- Long side wall of a small tracked robot's hull; it carries two wheel corners and part of the arm's load. 200 a year, left and right.
- Datum: inner face, midway between the axles; x along the hull, y up.
- Corners at x ±150: 50 mm spigots, 76 mm flanges on the outer face, four M4 screws at (±29, ±10) from each axle. Each slides 1.5 mm either way along x.
- End covers meet it at (186, 48), (208, 24), (208, -18), (186, -40), mirrored at the other end.
- Cross beam: M4 at x 0, ±34, y 43. Board rails: M4 at x 0, ±60, y 17. Heads flush outside.
- Track guide, from outside: M4 at (±62, ±26).
- Deck on the top edge: M3 at x ±75, ±125, ±176. Hatch below: M3 at 0, ±90, ±176.
- Sprocket rims turn 10 mm outward of the datum face.
- Load: 900 N on a wheel, 112 mm outward. Mud and rain.

Every hole pattern is symmetrical end to end, so one plate serves both sides. It is milled from 6061 plate and anodised.

The thickness is 8 mm. That leaves 2 mm to the sprocket rims, and 2.5 mm of metal on each side of the M3 threads in the edges.

Four pockets, 5.5 mm deep from inside, take out weight and leave a closed 2.5 mm outer skin against mud. The 10 and 12 mm ribs between them hold the guide and rail screws. Rims of 11 mm above and 10 mm below take the beam screws and edge threads. Around the corners, where the wheel's moment enters, the plate keeps its full thickness.

The corner openings are slots of 50 × 53 mm, which gives the 1.5 mm of travel each way. Closed screw slots of 4.5 × 7.5 mm would leave only 0.6 mm of metal between each of them and the opening, too thin to mill reliably through 8 mm. So the screw slots, 4.5 mm wide, run into the opening. The spigot bears on the opening's top and bottom, which stay whole, and the corner's flange reaches at least 2.2 mm past the slots wherever the corner stands. Screws at ±30 mm would leave 1.5 mm beside closed slots, but their holes in the corners, motor mounts, worm cases and drive sprockets would have to move too.

The part in build123d (millimetres):

```python
"""Side plate. x along the hull, y up from the axle line, z outward from the inner face."""

from math import radians, tan
from build123d import *

METRIC = {2: (0.4, 1.6, 2.4), 2.5: (0.45, 2.05, 2.9), 3: (0.5, 2.5, 3.4), 4: (0.7, 3.3, 4.5), 5: (0.8, 4.2, 5.5),
          6: (1, 5, 6.6), 8: (1.25, 6.8, 9), 12: (1.75, 10.2, 12.5)}
AXLE_Y, AXLE_Z = 150, 76
HULL_IN, HULL_OUT = 100, 108
FLOOR_Z, ROOF_Z = 36, 124
DECK_END, NOSE_Y = 186, 208
NOSE_Z = (58, 100)
SIDE_WEB = 2.5
DECK_SCREWS_Y = (-176, -125, -75, 75, 125, 176)
BELLY_SCREWS_Y = (-176, -90, 0, 90, 176)
BEAM_T = 10
BEAM_SCREWS_Y = (-34, 0, 34)
GUIDE_SCREWS = [(y, z) for y in (-62, 62) for z in (-26, 26)]  # about the axle line
MAIN_BOARD_Z = 86
BOARD_RAIL, BOARD_PAD = 8, (7, 3)  # side of a square rail; diameter and height of its pads
BOARD_RAILS_Y = (-60, 0, 60)
CORNER_SPIGOT = 50
CORNER_SCREW_X, CORNER_SCREWS_Y = 29, (-10, 10)  # to each side of an axle, and above and below it
CORNER_TAKE_UP = 1.5
X, Y, Z = Vector(1, 0, 0), Vector(0, 1, 0), Vector(0, 0, 1)
BELOW = (Align.CENTER, Align.CENTER, Align.MAX)
CUT = Mode.SUBTRACT
SIDES = (-1, 1)


def frame(origin, z=Z, x=None):
    return Location(Plane(origin, x_dir=x, z_dir=z))


def spots(points, z, way=Z):
    return [frame((x, y, z), way, X) for x, y in points]


def sunk(places, depth):
    return [place * Pos(0, 0, -depth) for place in places]


def slab(xs, ys, zs, r=0, mode=Mode.ADD, on=Plane.XY):
    with BuildSketch(on.offset(min(zs))) as outline:
        with Locations((sum(xs) / 2, sum(ys) / 2)):
            size = abs(xs[1] - xs[0]), abs(ys[1] - ys[0])
            RectangleRounded(*size, r) if r else Rectangle(*size)
    extrude(outline.sketch, abs(zs[1] - zs[0]), dir=on.z_dir, mode=mode)


def outline(points, r=0, mode=Mode.ADD):
    """A polygon with rounded corners, in the sketch that is being built."""
    area = sum(a[0] * b[1] - a[1] * b[0] for a, b in zip(points, [*points[1:], points[0]]))
    with BuildSketch() as shape:
        Polygon(*(points if area > 0 else points[::-1]), align=None)
        if r:
            fillet(shape.vertices(), r)
    add(shape.sketch, mode=mode)


def prism(points, zs, r=0, mode=Mode.ADD, on=Plane.XY):
    with BuildSketch(on.offset(min(zs))) as section:
        outline(points, r)
    extrude(section.sketch, abs(zs[1] - zs[0]), dir=on.z_dir, mode=mode)


def drill(places, d, depth, point=False):
    with Locations(*places):
        Cylinder(d / 2, depth, align=BELOW, mode=CUT)
    if point:
        with Locations(*sunk(places, depth)):
            Cone(0, d / 2, d / 2 / tan(radians(70)), align=BELOW, mode=CUT)


def clear(places, size, depth):
    drill(places, METRIC[size][2], depth)


def tap(places, size, depth, blind=False):
    pitch, core, _ = METRIC[size]
    drill(places, size, depth)
    if blind:
        drill(places, core, depth + 2 * pitch, point=True)


def countersink(places, size, depth):
    """For ISO 10642 heads."""
    clear(places, size, depth)
    mouth, hole = 1.14 * size, METRIC[size][2] / 2
    with Locations(*places):
        Cone(hole, mouth, mouth - hole, align=BELOW, mode=CUT)


def slots(points, d, travel, zs):
    """Holes that are drawn out by travel to each side along x."""
    with BuildSketch(Plane.XY.offset(zs[0])) as holes:
        with Locations(*points):
            SlotCenterToCenter(2 * travel, d)
    extrude(holes.sketch, zs[1] - zs[0], mode=CUT)


def hull_profile(inset=0):
    """One end of the hull, from the roof round the nose to the floor: distance along the hull, and height with the axle line at 76."""
    slant = 0.42 * inset
    return [(DECK_END - slant, ROOF_Z - inset), (NOSE_Y - inset, NOSE_Z[1] - slant),
            (NOSE_Y - inset, NOSE_Z[0] + slant), (DECK_END - slant, FLOOR_Z + inset)]


SIDE_T = HULL_OUT - HULL_IN
SIDE_BEAM_SCREWS = spots([(y, ROOF_Z - BEAM_T / 2 - AXLE_Z) for y in BEAM_SCREWS_Y], SIDE_T)
RAIL_AXIS = BOARD_PAD[1] + BOARD_RAIL / 2
SIDE_RAIL_SCREWS = spots([(y, MAIN_BOARD_Z + RAIL_AXIS - AXLE_Z) for y in BOARD_RAILS_Y], SIDE_T)

end = [(y, z - AXLE_Z) for y, z in hull_profile()]
top, bottom = ROOF_Z - AXLE_Z, FLOOR_Z - AXLE_Z
with BuildPart() as plate:
    prism(end + [(-x, y) for x, y in end[::-1]], (0, SIDE_T))
    for xs in ((-112, -67), (-55, -5), (5, 55), (67, 112)):  # pockets
        slab(xs, (bottom + 10, top - 11), (0, SIDE_T - SIDE_WEB), 7, CUT)
    for way in SIDES:  # the corners' flanges cover these slots
        slots([(way * AXLE_Y, 0)], CORNER_SPIGOT, CORNER_TAKE_UP, (0, SIDE_T))
        # from screw to screw across the opening, as closed slots would leave slivers of 0.6 beside it
        slots([(way * AXLE_Y, y) for y in CORNER_SCREWS_Y], METRIC[4][2], CORNER_SCREW_X + CORNER_TAKE_UP, (0, SIDE_T))
    countersink(SIDE_BEAM_SCREWS + SIDE_RAIL_SCREWS, 4, SIDE_T)
    tap(spots(GUIDE_SCREWS, SIDE_T), 4, SIDE_T)
    tap([frame((x, top, SIDE_T / 2), Y) for x in DECK_SCREWS_Y], 3, 7, blind=True)
    tap([frame((x, bottom, SIDE_T / 2), -Y) for x in BELLY_SCREWS_Y], 3, 7, blind=True)

result = plate.part
```
